Six guitar tuners share one base on the side of the head, which is 22 mm high; there are two such strips in a guitar, so 24 a year, ideally all alike. Measured along the strip, six rollers with 4.95 mm journals turn in it at 30 mm pitch, each pushed sideways by its string and its worm gear with up to 80 N in all. Beside each roller stand two worm supports, 6.12 mm to either side of the strip's middle line, whose 2 x 3.04 mm tenons are riveted in at 4.15 and 13.65 mm beyond the roller's axis and pass on 45 N of worm thrust; the strip is held by 2 mm countersunk wood screws and must lie flat on the wood.

The base is bearing, rivet plate and ornament in one, so I choose brass sheet, 1.52 mm thick. On a 4.95 mm journal, 80 N gives 80 / (4.95 x 1.52) = 10.6 MPa, acceptable for a bearing that turns so slowly and seldom.

The laser cuts the outline, 189 x 19 mm with rounded corners, and the 24 tenon slots, each 0.1 mm larger than its tenon. The round holes are drilled, since a laser edge is too rough for a journal. On the wood side each slot is countersunk to 4 mm, 1 mm deep, so the riveted heads fill it and end flush.

Seven screws at 30 mm pitch sit between the tuners and at both ends, so every worm's thrust is caught close by. Everything is symmetrical about the long middle line, so the same plate fits either side of the head.

The model, in FreeCAD:

```python
"""Tuner plate."""

from math import asin, cos
import FreeCAD as App
import Part
from FreeCAD import Vector

FIT = 0.1  # each slot is so much larger than its tenon
TUNER_PITCH = 30
PLATE_W, PLATE_T, PLATE_SCREW_X, PLATE_END = 19, 1.52, -12, 4.5
MODULE = 0.7
TEETH = 16
SHIFT = 0.3
WORM_PITCH_D = 6.1
WORM_L = 8
LEAD_ANGLE = asin(MODULE / WORM_PITCH_D)
WHEEL_R = MODULE * TEETH / cos(LEAD_ANGLE) / 2
CENTRES = WHEEL_R + SHIFT * MODULE + WORM_PITCH_D / 2
JOURNAL_D = 5  # the hole; the journal is 0.05 thinner
POST_T = 3.04
THRUST_T = 0.5
TENON_W = 2
TENON_X = 4.75
RIVET_HEAD = 4
SCREW_HOLE = (2.2, 4.1)  # and its countersink
END_PLAY = 0.1
POST_Y = (WORM_L + POST_T) / 2 + THRUST_T + END_PLAY
ROLLER_HOLES = [(k * TUNER_PITCH, 0) for k in range(6)]
TENON_HOLES = [(x + CENTRES + k * TENON_X, s * POST_Y) for x, _ in ROLLER_HOLES for s in (-1, 1) for k in (-1, 1)]
PLATE_SCREWS = [(PLATE_SCREW_X + k * TUNER_PITCH, 0) for k in range(7)]


def rivet():
    """A post's slot in the plate, countersunk from behind."""
    head = Part.makeCone(RIVET_HEAD / 2, TENON_W / 2, (RIVET_HEAD - TENON_W) / 2)
    width, depth = TENON_W + FIT, POST_T + FIT
    tenon = Part.makeBox(width, depth, PLATE_T, Vector(-width / 2, -depth / 2, 0))
    return tenon.fuse(head).removeSplitter()


def screw_hole():
    """A screw's hole in the plate, countersunk at 90 degrees from the front."""
    hole_r, sink_r = SCREW_HOLE[0] / 2, SCREW_HOLE[1] / 2
    sink_h = sink_r - hole_r
    hole = Part.makeCylinder(hole_r, PLATE_T)
    sink = Part.makeCone(hole_r, sink_r, sink_h, Vector(0, 0, PLATE_T - sink_h))
    return hole.fuse(sink)


slot = rivet()
rivets = [slot.translated(Vector(x, y, 0)) for x, y in TENON_HOLES]
journals = [Part.makeCylinder(JOURNAL_D / 2, PLATE_T, Vector(x, y, 0)) for x, y in ROLLER_HOLES]
screw = screw_hole()
screws = [screw.translated(Vector(x, y, 0)) for x, y in PLATE_SCREWS]

plate = Part.makeBox(
    6 * TUNER_PITCH + 2 * PLATE_END,
    PLATE_W,
    PLATE_T,
    Vector(PLATE_SCREW_X - PLATE_END, -PLATE_W / 2, 0),
)
corners = [e for e in plate.Edges if e.BoundBox.ZLength > PLATE_T / 2]
plate = plate.makeFillet(PLATE_END, corners)
plate = plate.cut(journals + rivets + screws)

result = plate
Part.show(result)
```
